In a small turbo pump a spinning sleeve drives gas upward along its inside. A fixed column stands in the sleeve and also holds the motor. Heights are above the column's ledge in the base.
- Sleeve: 53.0 mm inside, from 9 mm up to a closed web at 44 mm. 90,000 rpm, clockwise from above; its radius grows 0.07 mm at speed.
- Aluminium base: bore 48.00 mm, 6 mm deep, above a 46 mm opening.
- Motor stator: steel, 32.00 mm across, from 12 to 38 mm, fitted from above. Its leads leave downward through the middle. It sheds an estimated 20 W at most, which must reach the base.
- A spinning nut, 24 mm across, reaches down to 39.5 mm.
- From the top, gas must return past the motor to the opening in the base.
- Vacuum inside, so no air cools the motor. Up to 100 °C.
- 300 pumps a year, one column each.

One piece has to pump, hold the motor and carry off its heat. In vacuum that heat leaves mainly through metal in contact, so I turn the column from 6061-T6 and shrink both joints. The foot is 48.08 mm and the motor seat 31.92 mm, each 0.08 mm tight. Steel grows less than aluminium, but 80 K of warming frees only 32 × 80 × 11e-6 = 0.03 mm. Below the seat the bore narrows to 26 mm, which gives the motor a shoulder and lets its leads through.

The outside is 52.5 mm, so the gap to the sleeve is 0.25 mm as turned and about 0.3 mm at speed. Four left-handed grooves, 1 mm deep, turn clockwise drag into upward flow. The foot is slimmer than the groove roots at 50.5 mm, so the grooves open freely at the bottom.

Eight ducts of 4.2 mm lead the gas back down. Their 111 mm² compares with about 4 × 4 × 1 = 16 mm² of groove, so they hardly throttle it.

The model, in build123d:

```python
"""Inner drag stator; z = 0 lies 2 mm above the column's ledge in the base."""

from build123d import *

SLEEVE_R = (26.5, 28)
INNER_LAND = SLEEVE_R[0] - 0.25
STARTS = 4
LEAD = 32
GROOVE_W = 4
INNER_GROOVE = 1
GROOVE_START = 10
RUN_OUT = (12, 1.5)
COLUMN_R, COLUMN_Z, DUCT_R, DUCT_D, DUCTS = 24, (-2, 9, 39), 19.8, 4.2, 8
MOTOR_R = 16
MOTOR_Z = (10, 36)
TIGHT = 0.04


def circle(r, count, z=0, start=0):
    return [Rot(Z=start + 360 * k / count) * Pos(r, 0, z) for k in range(count)]


def holes(places, d, depth=None):
    with Locations(*places):
        Hole(d / 2, depth)


def half_section(points):
    with BuildSketch() as sketch:
        Polygon(*[p[:2] for p in points], align=None)
        for r, z, size in (p for p in points if len(p) == 3):
            (chamfer if size > 0 else fillet)(sketch.vertices().sort_by_distance((r, z))[0], abs(size))
    return Plane.XZ * sketch.face()


def ring(inner, outer, low, high, edge=0):
    return [(r, z, edge) if edge else (r, z) for r, z in ((inner, low), (outer, low), (outer, high), (inner, high))]


INNER_STATOR = [(MOTOR_R - 3, COLUMN_Z[0]), (COLUMN_R + TIGHT, COLUMN_Z[0], 0.5), (COLUMN_R + TIGHT, COLUMN_Z[1]), (INNER_LAND, COLUMN_Z[1]),
                (INNER_LAND, COLUMN_Z[2]), (MOTOR_R - TIGHT, COLUMN_Z[2], 0.5), (MOTOR_R - TIGHT, MOTOR_Z[0]), (MOTOR_R - 3, MOTOR_Z[0])]


def run_outs(root, ends, left):
    """Where the feather edge of each land is cut away: on the lower end, on the upper end."""
    hand, r = (-1, root + RUN_OUT[0] / 2 + 0.1) if left else (1, root - RUN_OUT[0] / 2 - 0.1)
    turn = lambda rise: 360 * (rise + GROOVE_W - 1) / LEAD
    return [circle(r, STARTS, z, GROOVE_START + hand * a) for z, a in zip(ends, (turn(0) + 4, turn(ends[1] - ends[0] - GROOVE_W) - 4))]


def grooved(profile, land, root, ends):
    """A drag stator with STARTS helical grooves: right-handed round the sleeve, left-handed inside it."""
    left = root < land
    inner, outer = (root, land + 1) if left else (land - 1, root)
    one_turn = Solid.sweep(half_section(ring(inner, outer, 0, GROOVE_W)), Wire(Helix(LEAD, LEAD, inner, lefthand=left).edges()), is_frenet=True)
    with BuildPart() as part:
        revolve(half_section(profile), Axis.Z)
        for z in range(ends[0] - GROOVE_W + 1 - LEAD, ends[1], LEAD // STARTS):
            add(Pos(0, 0, z) * Rot(Z=GROOVE_START) * one_turn, mode=Mode.SUBTRACT)
        holes(sum(run_outs(root, ends, left), []), *RUN_OUT)
    return part.part


with BuildPart() as part:
    add(grooved(INNER_STATOR, INNER_LAND, INNER_LAND - INNER_GROOVE, COLUMN_Z[1:]))
    holes(circle(DUCT_R, DUCTS), DUCT_D)

result = part.part
```
